Users choose menu items on our printer by turning and pressing one knob. We need 300 a year.

It goes on an encoder shaft 6 mm across, with a flat that leaves 4.5 mm. Datum: the panel's face. The shaft ends 12.7 mm in front of it, and the flat begins 2.7 mm in front. The shaft moves inward a little when pressed, and the knob must not touch the panel then.

A stop button, 3.5 mm across, sits 13 mm from the shaft's axis, and a finger must find it without turning the knob. The encoder has 20 light clicks a turn. The knob must come off again, because the panel is removed for service.

Light clicks need little grip, and the stop button needs space, so the knob is slim: 12 mm across. That leaves 5.25 mm between its side and the button. Its length of 19 mm gives two fingers a hold. It is turned from 6061 bar, with a 0.6 mm chamfer at the front.

The bore is 6.1 mm across and 11.5 mm deep. With the knob set 3 mm off the panel, the shaft enters 9.7 mm and doesn't reach the bottom, so the gap can be set freely and leaves room to press.

A radial M3 thread 5 mm from the rear end takes a set screw, which bears on the shaft's flat. That carries the turning without slip, and the knob comes off with a hexagon key. A 4 mm long screw ends 0.5 mm below the surface, so fingers don't feel it.

The part in build123d (millimetres):

```python
"""Knob. Its rear end lies on z = 0, 3 mm in front of the panel's face; z points away from the panel."""

from build123d import *

KNOB_D = 12
KNOB_L = 19
KNOB_BORE = 11.5
KNOB_SCREW = 5
UP = (Align.CENTER, Align.CENTER, Align.MIN)


def at(origin, z, x=None):
    """A place whose own z axis points along z."""
    return Location(Plane(origin=origin, x_dir=x, z_dir=z))


KNOB_CHAMFER, KNOB_BORE_D = 0.6, 6.1

with BuildPart() as knob:
    Cylinder(KNOB_D / 2, KNOB_L, align=UP)
    chamfer(knob.edges().group_by(Axis.Z)[-1], KNOB_CHAMFER)
    Cylinder(KNOB_BORE_D / 2, KNOB_BORE, align=UP, mode=Mode.SUBTRACT)
    with Locations(at((0, 0, KNOB_SCREW), (0, 1, 0))):
        Cylinder(1.5, KNOB_D, align=UP, mode=Mode.SUBTRACT)  # set screw

result = knob.part
```
